Petrol goes into a tractor's tail tank through this part. The tank hangs under a steel deck. Measured up from the tank's top face, the deck's underside is at 15 mm and its upper face at 18 mm, and the tank's sheet is 1.5 mm thick. The cap is a bought push-on type whose rubber skirt, 12 mm deep, grips the outside of a 2 inch (50.8 mm) neck. Fuel mustn't leak into the gap between tank and deck, and slush lying on the deck mustn't reach the cap's joint. Yearly need: 150.

The cap settles the outside diameter, so stock 50.8 mm tube fits without turning. A 2 mm wall in S235 leaves a 46.8 mm bore for the nozzle, and it is close enough to the tank's 1.5 mm sheet to weld without burning through.

One piece passes through both sheets and is welded to each, which closes the gap between them to fuel. It starts 4 mm below the tank's top face, so it stands 2.5 mm inside and leaves an edge to weld against. With a length of 54 mm it ends 32 mm above the deck. The cap's skirt covers the upper 12 mm, so its joint stays 20 mm above the deck. Deeper slush has to be brushed away before filling.

The tube is sawn square and painted with the tank.

The model, in FreeCAD:

```python
"""Filler neck. z = 0 is its lower end, 4 mm below the tank's top face; +z is up."""

import FreeCAD as App
import Part
from FreeCAD import Vector

THIN_WALL = 2
NECK_D = 50.8
NECK_L = 54

bore = NECK_D - 2 * THIN_WALL

outer = Part.makeCylinder(NECK_D / 2, NECK_L)
inner = Part.makeCylinder(bore / 2, NECK_L)

result = outer.cut(inner)
Part.show(result)
```
